Closing the back of a gripper's air cylinder, this cover holds 8 bar and a spring of up to 597 N, and stops the piston on its return. Measured inward from the robot's mounting face, which the cover must not touch, the housing offers a pocket 9 mm deep, 70 mm across, with three 13 mm wide ears centred at radius 40 for fully threaded M5×30 screws (heads 8.5 mm across, 5 high) in threads 28 mm deep, then a 64 mm bore to 20.5 mm for a 60×2 O-ring. The 49 mm spring, which widens by 0.7 mm, seats at 3.5 mm and relaxes over 23.5 mm; the piston's skirt, 51 to 62.6 mm across, must stop at 20.7 mm, and opening air enters the bore's side at 18 mm through a 4 mm hole. The yearly need is 600, and fitting must take no spring clamp.

Air and spring push outward with 2,574 + 597 = 3,170 N, about 1,060 N per screw, which an M5 bears easily. The cover is turned from 6061-T6, with spigot and spring pocket cut in one chucking; ears and notches are milled, and it is anodised.

The screw heads sink 5.3 mm into the ears, leaving 3.5 mm under them. So 26.5 mm of each screw runs in the housing, 3 mm more than the spring relaxes, and the screws themselves draw the cover home. The flange is 8.8 mm thick and stays 0.2 mm below the mounting face.

A 58 mm rim reaches up to stop the piston. The gap round it takes the incoming air, and three notches, 8 by 3 mm, lead it under the stopped piston. The 51 mm spring pocket leaves a 3.3 mm floor. Even taken as freely supported, this sees only 59 MPa from the air at 8 bar.

CAD program (build123d, mm):

```python
"""Rear cover. Its z runs inward from its outer face, 0.2 mm inside the mounting face; names ending in _Z count from the mounting face."""

from math import radians, tan
from build123d import *

JAW_ANGLES = (0, 120, 240)
BETWEEN_ANGLES = tuple(a + 60 for a in JAW_ANGLES)
JAW_STROKE = 10
RAMP_ANGLE = 35  # from the axis, of the wedge by which the piston moves the jaws; it sets the piston's stroke
SLOPE = tan(radians(RAMP_ANGLE))
PISTON_STROKE = JAW_STROKE / SLOPE
CHAMFER = 0.5
BREAK = 0.3
BORE_Z = 54
SEAT_D = 64
PISTON_H = 19
PISTON_Z = BORE_Z - PISTON_H
FLANGE_D, FLANGE_Z, FLANGE_ROOM, REAR_Z = 70, 9, 0.2, 0.2
EAR_R, EAR_W, EAR_FILLET = 40, 13, 6
FLANGE_T = FLANGE_Z - REAR_Z
SPIGOT_D, SPIGOT_L, RIM_D = SEAT_D - 0.15, 7, 58  # the rim is the stop for closed
REAR_H = PISTON_Z - PISTON_STROKE - REAR_Z
REAR_FLOOR = 3.3
REAR_GROOVE_D = 60.8
REAR_GROOVE_W = 2.7
REAR_SEAL_AT = FLANGE_T + SPIGOT_L / 2
NOTCH_W, NOTCH_DEPTH = 8, 3  # let the air under the piston
EAR_HOLE = 5.5
EAR_BORE_D = 9
EAR_BORE_DEPTH = 5.3
SPRING_D = 49
SPRING_POCKET_D = SPRING_D + 2  # room for the coils, which widen as they close
DOWN = (Align.CENTER, Align.CENTER, Align.MAX)


def around(radius, angles, z=0):
    """Places on a circle about the axis, each with its x pointing outward."""
    return [Rot(0, 0, a) * Pos(radius, 0, z) for a in angles]


def half_section(*points):
    """Outline of a turned piece, from (diameter, height) corners."""
    with BuildSketch(Plane.XZ) as section:
        with BuildLine():
            Polyline([(d / 2, z) for d, z in points], close=True)
        make_face()
    return section.sketch


def groove(surface_d, root_d, middle, width):
    """Corners of a turned groove, in rising order."""
    low, high = middle - width / 2, middle + width / 2
    return [(surface_d, low), (root_d, low), (root_d, high), (surface_d, high)]


def hole(d, depth, lead_in=0):
    Cylinder(d / 2, depth, align=DOWN, mode=Mode.SUBTRACT)
    if lead_in:
        Cone(d / 2, d / 2 + lead_in, lead_in, align=DOWN, mode=Mode.SUBTRACT)


REARWARD = Rot(180, 0, 0)


def flange_outline(room=0):
    """The three-eared pocket for the rear cover or, less some room, the cover's flange."""
    with BuildSketch() as outline:
        Circle(FLANGE_D / 2 - room)
        with Locations(around(EAR_R / 2, JAW_ANGLES)):
            SlotCenterToCenter(EAR_R, EAR_W - 2 * room)
        roots = [v for v in outline.vertices() if Vector(v).length < FLANGE_D / 2 + 1]
        fillet(roots, EAR_FILLET + room)
    return outline.sketch


spigot, shoulder = SPIGOT_D, FLANGE_T + SPIGOT_L
with BuildPart() as cover:
    extrude(flange_outline(FLANGE_ROOM), FLANGE_T)
    chamfer(cover.edges().group_by(Axis.Z)[0], BREAK)
    revolve(half_section(
        (0, FLANGE_T), (spigot, FLANGE_T), *groove(spigot, REAR_GROOVE_D, REAR_SEAL_AT, REAR_GROOVE_W),
        (spigot, shoulder - CHAMFER), (spigot - 2 * CHAMFER, shoulder),
        (RIM_D, shoulder), (RIM_D, REAR_H - CHAMFER), (RIM_D - 2 * CHAMFER, REAR_H), (0, REAR_H)), Axis.Z)
    with Locations((0, 0, REAR_H)):
        hole(SPRING_POCKET_D, REAR_H - REAR_FLOOR, CHAMFER)
    with Locations(around(RIM_D / 2, BETWEEN_ANGLES, REAR_H)):
        Box(RIM_D / 2, NOTCH_W, NOTCH_DEPTH, align=DOWN, mode=Mode.SUBTRACT)
    with Locations([p * REARWARD for p in around(EAR_R, JAW_ANGLES)]):
        hole(EAR_HOLE, FLANGE_T)
        hole(EAR_BORE_D, EAR_BORE_DEPTH)

result = cover.part
```
